Cover for the body-facing side of a robot's right upper arm. Two metal plates inside carry the arm's loads; the cover only has to hide them and survive knocks. 30 a year, and light.

Origin: shoulder axis on the arm's middle plane; x along the arm, y across it.
- The plate's outer face lies 15.5 mm from the middle plane. It has a 4.3 mm hole at x 70, y 30.5 and a 6.9 mm hole at 246, 34.
- A circuit board, 104 x 46 mm, is centred at 160, 49; with its leads it needs room to 27.5 mm from the middle plane.
- The elbow's axis is at 245, 84. Its shaft ends 21.5 mm from the plane and must be hidden.
- Half of a 102 mm shoulder ball, centred on the origin, is bonded to this cover. It is open toward the arm, and its rim is cut back to 3.5 mm from the axis of a screw boss at 8, 51.
- The opposite cover meets it at the middle plane. Its 2.9 x 38 mm screws arrive at 8, 51 and 246, 34.
- It goes on last, sideways, over finished wiring.

With no load to carry, the cover can be a thin shell. I print it in PA12 powder and paint it; a mould would make only 30 a year.

The wall is 2.4 mm and the flat side stands 30.5 mm from the middle plane, so 28.1 mm is free inside for board and leads. A round hub of 32.5 mm radius closes over the elbow's shaft, with a 58 mm cap as a finish.

A spherical hollow, 0.05 mm larger in radius than the ball, is the glue seat. The print may stray by more than that, so high spots are sanded off until the ball sits down, and a gap-filling epoxy takes up the rest.

Two bosses with 2.2 mm pilots take the long screws, so no head shows on this side. A 4 mm peg enters the plate at x 70, and shoulders there and at the elbow end rest on the plate's face. Both fits have only 0.3 mm of play, less than a printed part may stray, so some covers will need easing by hand. I accept that for a cover that doesn't rattle.

CAD program (build123d, mm):

```python
"""Right arm inner."""

import functools
import math
from build123d import *

RUN = 0.05
ARM_PLATE = 3
PILOT = {2.2: 1.7, 2.9: 2.2}
HEAD_POCKET, BOSS_D = (6.2, 3), 6.6  # round the long screws of the shells
FRAME_GAP = 25  # between the two plates of a link
BALL_R = 51
ARM_W, ARM_Y, ARM_WALL, ARM_EDGE, ELBOW, HUB_R = 61, (22, 76), 2.4, 2, (245, 84), 32.5
HUB_CAP = (58, 1.8)
ARM_CRANK, ARM_HEEL = ((-22, 31), (32, ARM_Y[1])), ((248, ARM_Y[0]), (270, 44))
ARM_SCREWS = ((8, 51), (246, 34))
ARM_PEG = (70, 30.5)
SEAM = 0.2
JOURNAL_D = 16
ADD = Mode.ADD
CUT = Mode.SUBTRACT
APART = Mode.PRIVATE


def prism(sketch, z0, z1, mode=ADD, on=Plane.XY):
    extrude(on.offset(z0) * sketch, z1 - z0, dir=on.z_dir, mode=mode)


def rod(d, z0, z1, at=((0, 0),), mode=ADD, on=Plane.XY):
    with BuildSketch(mode=APART) as s:
        with Locations(*at):
            Circle(d / 2)
    prism(s.sketch, z0, z1, mode, on)


def screw_boss(at, seat, meet, on=Plane.XY):
    """A shell screw's boss from the wall at seat to the seam at meet, with the pocket for the head."""
    way = math.copysign(1, seat - meet)
    rod(BOSS_D, meet, seat - way, [at], on=on)
    rod(9, seat - way * 5, seat - way, [at], on=on)
    rod(3.2, meet - way, seat, [at], CUT, on)
    rod(HEAD_POCKET[0], seat - way * HEAD_POCKET[1], seat + way, [at], CUT, on)


def thread_boss(at, seat, meet, on=Plane.XY):
    """The boss in the other half, which that screw cuts its thread in."""
    way = math.copysign(1, seat - meet)
    rod(BOSS_D, meet, seat - way, [at], on=on)
    rod(PILOT[2.9], meet - way, seat - way * 3, [at], CUT, on)


HALF_GAP = FRAME_GAP / 2
ARM_OUT = FRAME_GAP / 2 + ARM_PLATE


def link_body(outline, width, inset):
    """A link's outside with rounded edges, or with inset the room in it."""
    with BuildPart(mode=APART) as p:
        prism(offset(outline, -inset, kind=Kind.INTERSECTION, mode=APART) if inset else outline, -width / 2 + inset, width / 2 - inset)
        if not inset:
            fillet(p.edges().filter_by(Plane.XY), ARM_EDGE)
    return p.part


@functools.cache
def upper_arm_body(inset):
    """The cranked box with the elbow's hub."""
    with BuildSketch(mode=APART) as s:
        Polygon((ARM_CRANK[0][0], ARM_Y[0]), *ARM_HEEL, (ARM_HEEL[1][0], ELBOW[1]), (ELBOW[0] - 28, ELBOW[1] + 9), (ELBOW[0] - 45, ARM_Y[1]), *ARM_CRANK[::-1], align=None)
        with Locations(ELBOW):
            Circle(HUB_R)
        fillet(s.vertices().filter_by(lambda v: v.X > ARM_CRANK[1][0] - 1 and abs(v.Y - ELBOW[1]) > 0.1), 4)
    return link_body(s.sketch, ARM_W, inset)


def keep_half(way, seam=Plane.XY):
    split(bisect_by=seam.offset(way * SEAM), keep=Keep.TOP if way > 0 else Keep.BOTTOM)


def hub_cap(at, face):
    (d, h), way = HUB_CAP, math.copysign(1, face)
    with BuildPart(mode=APART) as cap:
        rod(d, face - way, face + way * h, [at])
        fillet(cap.edges().sort_by(Axis.Z)[-1 if way > 0 else 0], h / 2)
    add(cap.part)


way = -1
elbow_hole = False

face = way * ARM_W / 2
with BuildPart() as p:
    add(upper_arm_body(0))
    add(upper_arm_body(ARM_WALL), mode=CUT)
    Sphere(BALL_R + RUN, mode=CUT)
    keep_half(way)
    rod(10, way * ARM_OUT, face - way, [ARM_SCREWS[1]])
    rod(8, way * ARM_OUT, face - way, [ARM_PEG])
    rod(4, way * HALF_GAP, way * ARM_OUT, [ARM_PEG])
    for at in ARM_SCREWS:
        (screw_boss if way > 0 else thread_boss)(at, face, 0)
    if elbow_hole:
        rod(JOURNAL_D + 1.5, face - way * 3, face, [ELBOW], CUT)
    else:
        hub_cap(ELBOW, face)

result = p.part
```
